A 200 litre tank stands on the 3 mm steel deck of a sprayer robot, and this part keeps the deck from sagging midway between two walls that are 461 mm apart. It is welded to the deck's underside and lies across the machine, where the deck is flat over 554 mm between its folded edges. A battery slides out sideways with its top 33 mm below the deck; the part's share of the tank is 700 N, spread along it, three times that on bumps, and 60 a year are needed.

The battery leaves 33 mm of height, so the section has to be low and wide. A 40 × 20 × 2 mm rectangular tube in S235, laid flat, leaves 13 mm for the battery to pass. It is sawn to 554 mm, the full flat width, and needs no other work.

If its ends alone carried it, the bump load would bend it by 2,100 × 554/8 = 145 N·m. The tube has 1,340 mm³, so the stress is 108 MPa. Under the standing tank it sags about 0.5 mm. Its 40 mm face gives two long edges to weld to the deck.

The part in build123d (millimetres):

```python
"""Deck rib."""

from functools import cache
from build123d import *

SHEET = 3
BODY_Y = 283
RIB = (40, 20, 2)
CUT = Mode.SUBTRACT


def box_tube(section, length):
    """Tube along z; section is its side, or its width and height, and its wall."""
    wide, high, wall = section[0], section[-2], section[-1]
    with BuildPart() as tube:
        with BuildSketch():
            RectangleRounded(wide, high, 2 * wall)
            RectangleRounded(wide - 2 * wall, high - 2 * wall, wall, mode=CUT)
        extrude(amount=length)
    return tube.part


FLAT_Y = BODY_Y - 2 * SHEET  # where the bends of floor and deck begin
DECK_RIB_L = 2 * FLAT_Y


@cache
def make_rib(length):
    return box_tube(RIB, length)


result = make_rib(DECK_RIB_L)
```
